Inside an upright column, open to the right, a rail block carries this part, which in turn carries a probe head outside. From the centre of the block's face, x right, y back, z up, in mm: the block has M3 threads at y ±7.5, z ±8. The column's inside spans y -11 to 29, begins at x -10 and ends at x 7; it is 204 high with a 3 mm bumper at each end, at x 3.5, y 0, and the stroke must be 150 or more. A screw of 8 mm runs at x -2, y 20; its nut has an M12 x 1 thread 15 long under a flange of 15 x 2. The head's plate bolts on from behind at y 35.2, with M4 screws at x 14, z ±10, and 3 mm dowels at z ±18 that stand out 4 mm. The head is pushed up with 20 N at x 70. Yearly quantity: 100.

The slide joins three things that must stay true to each other: rail block, nut and head. One milled piece of 6061, anodised black, does that without a joint between them.

It is 44 mm high. With two bumpers of 3 mm that leaves 204 - 6 - 44 = 154 mm of stroke.

A body 7.5 mm thick fills the column's mouth with 0.5 and 1 mm of play, and widens outside it to x 19.5. The four M3 screws go in from the right; their heads are sunk 6 mm, over 13.5 mm of metal.

A boss 16 mm high reaches left round the screw and is threaded M12 x 1 for the nut. Above it the metal is cleared for the flange, below it for the screw.

The head's face has two M4 threads and two 3.05 mm dowel holes, 5 mm deep. The 20 N push makes 1.4 N·m at the rail block; the dowels 36 mm apart keep the head from turning.

The part in build123d (millimetres):

```python
"""Z slide. The brief's datum, the centre of the rail block's face, lies at (38, 16, 167) here; the axes point the same way."""

from collections import namedtuple
from build123d import *

UP = (0, 0, 1)
RIGHT = (1, 0, 0)
BACK = (0, 1, 0)
CUT = Mode.SUBTRACT
CAP, BUTTON, SUNK = "ISO4762", "ISO7380", "ISO10642"
PITCH = {2: 0.4, 3: 0.5, 4: 0.7, 5: 0.8, 6: 1, 8: 1.25}
CLEARANCE = {3: 3.4, 4: 4.5, 5: 5.5}
COUNTERBORE = {3: 6, 4: 8, 5: 10}
HEADS = {CAP: {3: (5.5, 3, 2.5), 4: (7, 4, 3), 5: (8.5, 5, 4)}, BUTTON: {3: (5.7, 1.65, 2), 4: (7.6, 2.2, 2.5)}, SUNK: {3: (6.72, 1.86, 2), 4: (8.96, 2.48, 2.5), 5: (11.2, 3.1, 3)}}  # across, high, key
DOWEL_SLIP = 3.05


class Screws(namedtuple("Screws", "standard d length places")):
    """A group of like screws: each place is the seat of a head, with the shank along its -z."""

    def on(self, *frames):
        return self._replace(places=[frame * place for frame in frames for place in self.places])


def both(a, middle=0):
    return (middle - a, middle + a)


def grid(xs, ys, zs):
    """All points with these coordinates; each is a number or several."""
    xs, ys, zs = (v if isinstance(v, (tuple, list)) else (v,) for v in (xs, ys, zs))
    return [(x, y, z) for x in xs for y in ys for z in zs]


def facing(out, points):
    """A place at each point whose z looks that way."""
    return [Location(Plane(point, x_dir=BACK if out[0] else RIGHT, z_dir=out)) for point in points]


Rail = namedtuple("Rail", "width height pitch sink top gap block_w block_l steel_l along across deep")
RAIL_9 = Rail(9, 6.5, 20, 3.5, 10, 2, 20, 39.9, 29.9, 16, 15, 3)
BUMPER_H = 3
COLUMN_X, COLUMN_D, COLUMN_Z, COLUMN_WALL = (23, 45), 50, (-12, 192), 5
Z_AXIS = (36, 36)
Z_RAIL_Y = 16
Z_SLIDE_H = 44
Z_SLIDE = (COLUMN_Z[1] - BUMPER_H - Z_SLIDE_H, COLUMN_Z[1] - BUMPER_H)
Z_SLIDE_RIGHT, Z_NUT_TOP, NUT_THREAD = 57.5, 181, 12
Z_RAIL = Location(Plane((COLUMN_X[0] + COLUMN_WALL, Z_RAIL_Y, sum(COLUMN_Z) / 2), x_dir=UP, z_dir=RIGHT))
Z_BLOCK = Z_RAIL * Pos(sum(Z_SLIDE) / 2 - sum(COLUMN_Z) / 2, 0, 0)
Z_BLOCK_SCREWS = Screws(CAP, 3, 16, facing(UP, grid(both(RAIL_9.along / 2), both(RAIL_9.across / 2), RAIL_9.top + 13.5))).on(Z_BLOCK)
HEAD_AT = (84, 42, 78)
HEAD_PLATE_Y = (9.2, 15.2)
HEAD_JOINT_X, HEAD_JOINT_Z = 52 - HEAD_AT[0], sum(Z_SLIDE) / 2 - HEAD_AT[2]
HEAD_PLATE_SCREWS = Screws(CAP, 4, 12, facing(BACK, grid(HEAD_JOINT_X, HEAD_PLATE_Y[1] - 4.2, both(10, HEAD_JOINT_Z))))
HEAD_DOWELS, HEAD_DOWEL_L = facing(BACK, grid(HEAD_JOINT_X, HEAD_PLATE_Y[1], both(18, HEAD_JOINT_Z))), 10


def outline(axis, corners, start):
    """A sketch square to that axis; a corner (u, v, r) is rounded."""
    plane = {"x": Plane.YZ.offset(start), "y": Plane.XZ.offset(-start), "z": Plane.XY.offset(start)}[axis]
    with BuildSketch(plane) as sketch:
        Polygon(*[c[:2] for c in corners], align=None)
        for u, v, r in (c for c in corners if len(c) > 2 and c[2]):
            fillet(sketch.vertices().sort_by_distance((u, v, 0))[0], r)
    return sketch.sketch


def prism(axis, corners, span, mode=Mode.ADD):
    extrude(outline(axis, corners, span[0]), span[1] - span[0], dir={"x": RIGHT, "y": BACK, "z": UP}[axis], mode=mode)


def block(x, y, z, mode=Mode.ADD, r=0, axis="z"):
    """A box between these bounds, with the edges along the axis rounded."""
    u, v, span = {"x": (y, z, x), "y": (x, z, y), "z": (x, y, z)}[axis]
    prism(axis, [(u[0], v[0], r), (u[1], v[0], r), (u[1], v[1], r), (u[0], v[1], r)], span, mode)


def rod(places, d, span, mode=Mode.ADD):
    """A cylinder along each place's z."""
    with Locations(*[at * Pos(0, 0, sum(span) / 2) for at in places]):
        Cylinder(d / 2, span[1] - span[0], mode=mode)


def hole(places, d, depth):
    rod(places, d, (-depth, 0), CUT)


def clear(screws, sunk=0):
    """Clearance holes, countersunk for sunk heads, or counterbored from that far above the seat."""
    hole(screws.places, CLEARANCE[screws.d], screws.length)
    if screws.standard == SUNK:
        head, high, _ = HEADS[SUNK][screws.d]
        with Locations(*[at * Pos(0, 0, -high / 2) for at in screws.places]):
            Cone(screws.d / 2, head / 2, high, mode=CUT)
    elif sunk:
        rod(screws.places, COUNTERBORE[screws.d], (0, sunk), CUT)


def tap(screws, depth=0):
    """Tapped holes at the major diameter: to that depth below the seat, or with the tap's run-out past the tip."""
    hole(screws.places, screws.d, depth or screws.length + 3.5 * PITCH[screws.d])


seat, inside, back = COLUMN_X[0] + COLUMN_WALL + RAIL_9.top, COLUMN_D - COLUMN_WALL - 1, HEAD_AT[1] + HEAD_PLATE_Y[0]
with BuildPart() as slide:
    prism("z", [(seat, COLUMN_WALL + 0.5), (COLUMN_X[1] + 0.5, COLUMN_WALL + 0.5), (COLUMN_X[1] + 0.5, 4), (Z_SLIDE_RIGHT, 4), (Z_SLIDE_RIGHT, back), (COLUMN_X[1] + 1, back), (COLUMN_X[1] + 1, inside), (seat, inside)], Z_SLIDE)
    block((Z_AXIS[0] - 7.5, seat), (Z_AXIS[1] - 8, inside), (Z_NUT_TOP - 16, Z_NUT_TOP))
    block((0, COLUMN_X[1]), (Z_AXIS[1] - 8, back), (Z_NUT_TOP, Z_SLIDE[1]), CUT, r=3.2)  # for the nut's flange, and for the screw
    block((0, Z_AXIS[0] + 6.5), (Z_AXIS[1] - 8, back), (Z_SLIDE[0], Z_NUT_TOP - 16), CUT, r=3.2)
    hole(facing(UP, [(*Z_AXIS, Z_NUT_TOP)]), NUT_THREAD, 16)
    clear(Z_BLOCK_SCREWS, 10)
    tap(HEAD_PLATE_SCREWS.on(Pos(HEAD_AT)))
    hole([Pos(HEAD_AT) * at for at in HEAD_DOWELS], DOWEL_SLIP, HEAD_DOWEL_L + 1)

result = slide.part
```
